This is the body of a robot vacuum's drawer, which holds at least 200 ml of dust and 180 ml of water. Origin: the robot's centre on the floor; y forward, z up, x to the right as seen from below.

The bay's front wall is at y −75 and 224 mm wide; its sides spread to 270 mm at y −120. The robot's outline has a radius of 164.5 mm. An ABS cover closes the body at z 69.25, all but the dust room. This has a lid of its own, which turns on 3.4 mm pins at y −74, z 69.25, x ±57 to ±68; the bay's front wall is notched for its knuckles, from above down to z 65.4. A mop plate lies under z 9, with a niche for the rear roller at the rear middle up to z 22.5. It is welded on, and two 2.2 mm tapping screws at (±25, −154.5) hold it in the niche.

Dust enters from a throat 89 x 18 mm at x 4.5, z 33. Air leaves forward at x 28, z 63.5, into a port 50 mm wide. A filter of 122 x 53 x 11 mm lies with its underside at z 46.5. A pump 19 mm across stands dry at (84, −99), with two 3.5 mm spigots through the floor, 10 mm apart along y. A strainer in the water has a like spigot at (−80, −104); sealant closes all three holes. The pump's current comes through a contact block 13.6 mm wide, let into the top of the front wall at x 88. A latch 37 mm wide slides upright at y −154 and is worked from behind.

50,000 a year; expect knocks in the sink.

Three things must stay apart: dust, water and the pump. I mould one open box in smoky clear ABS, with outer walls of 2 mm, so the owner sees how full it is and the ABS cover can be welded on.

The dust room lies in the middle, in line with the throat. It is 125 x 55 mm, and the 35.5 mm below the filter give about 240 ml. Four ribs carry the filter. Seen from below, water fills the left side and runs on behind the dust room: about 40 cm² by 58 mm, less draft and niche, still above 180 ml. A thin divider keeps it from the pump's room on the right, where two holes take the spigots.

The latch has its own room at the rear, with a window for the finger, ribs to slide on and a post that guides its spring.

The inner walls lean about half a degree, so the deep cores pull out. Toward the floor they thicken: the dust room's from 2 to 3 mm, the latch room's and the divider from 1.3 to 2.1 mm. Between the dust room and the niche, a wall for each would merge into one 4.8 mm thick, which would sink and slow the cooling. So the niche's front face in this part lies 2.5 mm further forward than the mop plate needs, and one wall of 2.3 mm serves both. Where the niche's side walls join it, two knots about 4 mm across remain. A slide forms the dust inlet, 86 x 16 mm. The air outlet is a notch open at the top and needs none.

CAD program (CadQuery, mm):

```python
"""Tank. Water on the left, dust in the middle, the pump in a dry room on the right, the latch behind.

Here z runs down, toward the robot's belly, and the floor is at z 97: a height over the floor is 97 - z. x and y are the brief's."""

import math
import cadquery as cq

SIDES = (-1, 1)
WALL = 2.0
LEAST_R = 0.3
CORNER_R, ROOT_R = 1.0, 0.5  # fillets between walls, and at the roots of ribs and posts
DRAFT, DEEP, SHUT = 1.0, 0.6, 3.0  # degrees: on usual walls, on deep ones, and on edges where the mould's halves shut on each other
PILOT = 1.85
BOSS = 5.0
RIM = 28
SEAM = 64
BELLY = 88
CLEAR_OF = 100  # cuts from the belly's side start here
BODY_R = 164.5
BAY_X = 127
THROAT_X, THROAT_Z, SILL_Z = (-40, 49), 55, 73
PORT_X = (3, 53)
TANK_Y = -77
TANK_Z = 27.75
STEP_Z = 76.5
DUST_X, DUST_Y, FILTER_Z = 62.5, (-134.5, -79), (39.5, 50.5)
HINGE_Y = -74
HINGE_D = 3.6
HINGE_ARM_X = (56, 62.2)
KNUCKLE_X = (62.6, 70)
KNUCKLE_Z = 31
LATCH_Y = -154
LATCH_TRAVEL = 3
CATCH_L = 8.5
CREASE_Z = 44
CREASE_ANGLES = (8, 47)
MOP_Z = 91.3
MOP_R = 163
NOTCH, NOTCH_Z = [(-21, -141, 2), (21, -141, 2), (40, -170), (-40, -170)], 76.3
NOTCH_SCREW = (25, -154.5)
PUMP = (84, -99)
PUMP_PORT = 5
STRAINER_X = -80
CONTACT_X = 88


def polar(r, angle, centre=(0, 0)):
    return centre[0] + r * math.cos(math.radians(angle)), centre[1] + r * math.sin(math.radians(angle))


def both(*spots):
    """These places on the left and on the right."""
    return [(s * x, *rest) for x, *rest in spots for s in SIDES]


def side(s, points):
    return [(s * x, *rest) for x, *rest in points]


def rect(x0, x1, y0, y1):
    return [(x0, y0), (x1, y0), (x1, y1), (x0, y1)]


def around(centre, width, depth):
    return rect(centre[0] - width / 2, centre[0] + width / 2, centre[1] - depth / 2, centre[1] + depth / 2)


def outline(points, z, r=0, grow=0, plane="XY"):
    """A wire at z through corners (x, y) or (x, y, radius), grown all round."""
    spots = [cq.Vector(*p[:2]) for p in points]
    before, after = spots[-1:] + spots[:-1], spots[1:] + spots[:1]
    hand = math.copysign(1, sum(b.cross(c).z for b, c in zip(spots, after)))
    stops = []  # a sharp corner, or the start, middle and end of a round one
    for a, b, c, point in zip(before, spots, after, points):
        u, v = (b - a).normalized(), (c - b).normalized()
        n, m = (way.cross(cq.Vector(0, 0, hand)) for way in (u, v))
        corner = b + (n + m) * (grow / (1 + n.dot(m)))
        radius = point[2] if len(point) > 2 else r
        if radius:
            radius = max(radius + grow * math.copysign(1, hand * n.cross(m).z), LEAST_R)
            half = u.getAngle(v) / 2
            reach = radius * math.tan(half)
            middle = corner + (v - u).normalized() * (radius / math.cos(half) - radius)
            stops.append((corner - u * reach, middle, corner + v * reach))
        else:
            stops.append((corner,))
    path = cq.Workplane(plane).workplane(offset=z).moveTo(stops[-1][-1].x, stops[-1][-1].y)
    for first, *arc in stops:
        path = path.lineTo(first.x, first.y)
        if arc:
            path = path.threePointArc(*((p.x, p.y) for p in arc))
    return path.close().val()


def taper(z0, z1, draft):
    return abs(z1 - z0) * math.tan(math.radians(draft))


def block(points, z0, z1, r=0, grow=0, draft=DRAFT, plane="XY"):
    """An outline drawn at z0 and carried to z1, where the draft has made it narrower."""
    start = outline(points, z0, r, grow, plane)
    end = outline(points, z1, r, grow - taper(z0, z1, draft), plane)
    return cq.Workplane(obj=cq.Solid.makeLoft([start, end], True))


def corners(room):
    """The sharp outside edges, below the rim, of a room that is to be cut from a piece."""
    found = []
    for solid in room.solids().vals():
        for edge in solid.Edges():
            faces = edge.ancestors(solid, "Face").Faces()
            if len(faces) == 2 and edge.Center().z > RIM:
                middle = edge.positionAt(0.5)
                n, m = (face.normalAt(middle) for face in faces)
                if n.cross(m).Length > 0.5 and not solid.isInside(middle + (n - m) * 0.01):
                    found.append(edge)
    return found


def posts(spots, d, z0, z1, draft=DRAFT):
    """Round posts, d across at z0 and narrower at z1."""
    post = cq.Solid.makeCone(d / 2, d / 2 - taper(z0, z1, draft), abs(z1 - z0), cq.Vector(0, 0, z0), cq.Vector(0, 0, z1 - z0))
    return cq.Workplane("XY").pushPoints(spots).eachpoint(lambda at: post.moved(at))


def holes(spots, d, z0, z1):
    return cq.Workplane("XY").workplane(offset=z0).pushPoints(spots).circle(d / 2).extrude(z1 - z0)


def turned(profile, centre=(0, 0), start=-90, arc=360):
    """A profile of (r, z) revolved about an upright axis."""
    plane = cq.Plane(origin=(*centre, 0), xDir=(*polar(1, start), 0), normal=(*polar(1, start - 90), 0))
    return cq.Workplane(plane).polyline(profile).close().revolve(arc, (0, 0, 0), (0, 1, 0))


INLET, OUTLET = (THROAT_X[1] - THROAT_X[0] - 3, SILL_Z - THROAT_Z - 2), (PORT_X[1] - PORT_X[0] - 4, 10)
INLET_AT, OUTLET_AT = (sum(THROAT_X) / 2, (THROAT_Z + SILL_Z) / 2), (sum(PORT_X) / 2, 33.5)  # x, z
TANK_PLAN = [(-111.2, TANK_Y, 3), (111.2, TANK_Y, 3), (BAY_X + 6.2, -120.3), (BAY_X + 6.2, -180), (-BAY_X - 6.2, -180), (-BAY_X - 6.2, -120.3)]
LATCH_ROOM = rect(-19.3, 19.3, -175, LATCH_Y + CATCH_L)
DIVIDER_HALF = [(2.8, LATCH_Y + CATCH_L + 0.6), (2.8, LATCH_Y + CATCH_L + 1.3), (0.65, LATCH_Y + CATCH_L + 1.3, 1.2), (0.65, DUST_Y[0] - WALL, 1.2), (2.8, DUST_Y[0] - WALL), (2.8, DUST_Y[0] - 1)]
DIVIDER = [(15 + x, *rest) for x, *rest in DIVIDER_HALF + side(-1, DIVIDER_HALF[::-1])]  # between the water and the pump's room, with its fillets
LATCH_FLOOR, LATCH_NUB = NOTCH_Z - 1.8 - WALL, 62
NOTCH_TIE = rect(-24.5, 24.5, DUST_Y[0] - 3 * WALL, DUST_Y[0] - 1)  # joins the notch's wall fully to the dust room's
LONG_NOTCH = [(-19.4, -138.5, 2), (19.4, -138.5, 2), *NOTCH[2:]]  # its sides run on 2.5 further forward, so that one thin wall parts it from the dust room
PUMP_PORTS = [(PUMP[0], PUMP[1] + s * PUMP_PORT) for s in SIDES]  # suction, delivery
STRAINER = (STRAINER_X, PUMP_PORTS[0][1])


def notch(z, grow, floor, plan=NOTCH):
    """The niche of the rear roller, grown all round, with its floor at z."""
    mouth = outline(plan, MOP_Z + 1, grow=grow + taper(z, MOP_Z + 1, DRAFT))
    niche = cq.Workplane("XY").add(mouth).toPending().extrude(z - (MOP_Z + 1), taper=DRAFT)
    return niche.faces("<Z").edges().fillet(floor) if floor else niche


def tank_body(w):
    profile = [(0, TANK_Z - w), (BODY_R - w, TANK_Z - w), (BODY_R - 0.4 - w, SEAM), (MOP_R - w, STEP_Z - w), (160.4 - w, STEP_Z - w), (160.2 - w, BELLY - w), (0, BELLY - w)]
    plan = [(x, y, *(r + w for r in corner)) for x, y, *corner in TANK_PLAN]
    return (
        turned(profile, start=180, arc=180)
        .intersect(block(plan, TANK_Z - 3, CLEAR_OF, grow=-w, draft=DEEP))
        .cut(notch(NOTCH_Z - 1.8 - w, WALL + w, 0 if w else CORNER_R, NOTCH if w else LONG_NOTCH))  # the rooms inside keep clear of it as they are
    )


def inlet_window():
    """The dust inlet, drafted toward the robot."""
    return block(around(INLET_AT, *INLET), -TANK_Y - 17, -TANK_Y + 4, 2, 0.3, plane="XZ")


def tank_notches():
    """The latch's window, the air's outlet and the seat of the contacts. Their edges lean 3 degrees"""
    return (
        block(rect(-16.3, 16.3, -168, -159), 59, TANK_Z - 1, draft=-SHUT)
        .add(block(around((OUTLET_AT[0], TANK_Y - 1), OUTLET[0] - 0.8, 5), OUTLET_AT[1] + OUTLET[1] / 2, TANK_Z - 1, draft=-SHUT))
        .add(block(around((CONTACT_X, TANK_Y - 1), 13.9, 5), RIM + 7, TANK_Z - 1, draft=-SHUT))
    )


def ease_room(room):
    return room.newObject(corners(room)).fillet(CORNER_R - 0.2)


rooms = tank_body(WALL).cut(block(rect(-DUST_X, DUST_X, DUST_Y[0], -60), TANK_Z - 3, BELLY, 3, 2, -0.5))
rooms = ease_room(rooms)
rooms = rooms.cut(block(LATCH_ROOM, TANK_Z - 3, BELLY, 1, 1.3, -0.5))
latch_edges = [e for e in corners(rooms) if abs(e.Center().x) < 22 and e.Center().y < LATCH_Y + CATCH_L + 2]
rooms = rooms.newObject(latch_edges).fillet(ROOT_R)
rooms = (
    rooms.cut(block(DIVIDER, TANK_Z - 3, BELLY, draft=-0.5))
    .cut(block(NOTCH_TIE, LATCH_FLOOR, BELLY, draft=-DRAFT))
    .cut(posts(both(NOTCH_SCREW), BOSS, 66, BELLY, -DRAFT))
    .cut(turned([(9.55, 78), (10.9, 78), (11.1, BELLY), (9.45, BELLY)], PUMP))
)
pump_ring = cq.selectors.BoxSelector(
    (PUMP[0] - 12, PUMP[1] - 12, BELLY - WALL - 0.1), (PUMP[0] + 12, PUMP[1] + 12, BELLY - WALL + 0.1)
)
rooms = rooms.edges(pump_ring).sort(lambda e: e.Length())[-1].fillet(ROOT_R)

dust = block(rect(-DUST_X, DUST_X, DUST_Y[0], -60), TANK_Z - 1, BELLY - WALL, 3, draft=0.5).intersect(tank_body(WALL))
dust = ease_room(dust)
for s in SIDES:  # ribs that carry the filter
    for y in (-92, -121):
        dust = dust.cut(block(side(s, rect(DUST_X - 3.5, DUST_X + 1, y - 0.6, y + 0.6)), FILTER_Z[1], BELLY, draft=-0.5))

latch = block(LATCH_ROOM, TANK_Z - 1, LATCH_FLOOR, 1, draft=0.5).intersect(tank_body(WALL))
latch = ease_room(latch)
latch = latch.cut(posts([(0, LATCH_Y)], 3.6, LATCH_FLOOR + 1, LATCH_NUB + LATCH_TRAVEL))  # guides the spring and stops the latch
for s in SIDES:  # the latch's runners slide on these ribs
    latch = latch.cut(block(side(s, rect(15.6, 20, LATCH_Y + 1.4, LATCH_Y + 2.9)), 56, LATCH_FLOOR + 1, draft=-0.5))

tank = tank_body(0)
for room in (rooms, dust, latch):
    tank = tank.cut(room)
for s in SIDES:  # the lower halves of the lid's knuckles
    tank = tank.union(block(side(s, rect(*KNUCKLE_X, TANK_Y - 1, HINGE_Y + 3.4)), TANK_Z, KNUCKLE_Z))
for s in SIDES:  # a shallow field on each side of the latch
    tank = tank.cut(
        turned([(BODY_R + 1, CREASE_Z - 2), (BODY_R - 0.75, CREASE_Z + 0.8), (BODY_R - 1, 72), (BODY_R + 1, 72)],
               start=270 + min(s * a for a in CREASE_ANGLES), arc=CREASE_ANGLES[1] - CREASE_ANGLES[0])
    )
tank = (
    tank.cut(tank_notches())
    .cut(inlet_window())
    .cut(holes(both(NOTCH_SCREW), PILOT, NOTCH_Z - 1, 67.5))
    .cut(holes(PUMP_PORTS + [STRAINER], 3.6, BELLY - 3, BELLY + 1))
)
for s in SIDES:
    pin = cq.Workplane("YZ", origin=(s * HINGE_ARM_X[1], HINGE_Y, TANK_Z)).circle(HINGE_D / 2)
    tank = tank.cut(pin.extrude(s * (KNUCKLE_X[1] - 2 - HINGE_ARM_X[1])))

result = tank
```
